A servo's circuit board lies between stops at Z 4 above and loose ledges below, and a piece on the case floor at Z 1 must press it up so that it does not rattle in a model truck. The board's underside is at Z 3.2 with parts about 0.9 mm tall; the free floor runs from two motor wires, which rise at X 1.5, to the lead's grommet at X 12.1, and 4.9 mm either side of the centre line, save for the two corners beyond X 10.5 and 3 mm from that line, where screw posts stand. 100,000 servos are built a year.

The gap between the floor and the tallest parts is 3.2 - 1 - 0.9 = 1.3 mm. Foam 2 mm thick is squeezed by about a third there, which keeps a light, lasting push on the board and takes up differences in part height.

A plain 8 x 8 mm square with 1 mm corners can be die-cut from sheet, with no tool beyond a simple knife. Centred at X 6.5, it starts at X 2.5 and so stays off the motor wires. It also ends 0.9 mm short of the ledges on each side, so it cannot be pinched between a ledge and the board. Because it is square, it can be stuck down any way round.

CAD program (build123d, mm):

```python
"""Insulating pad. The origin is the middle of its underside, which lies at X 6.5, Z 1 in the case."""

from build123d import *

FOAM_L = 8
FOAM_W = 8
FOAM_R = 1
FOAM_T = 2

with BuildPart() as pad:
    with BuildSketch():
        RectangleRounded(FOAM_L, FOAM_W, FOAM_R)
    extrude(amount=FOAM_T)

result = pad.part
```
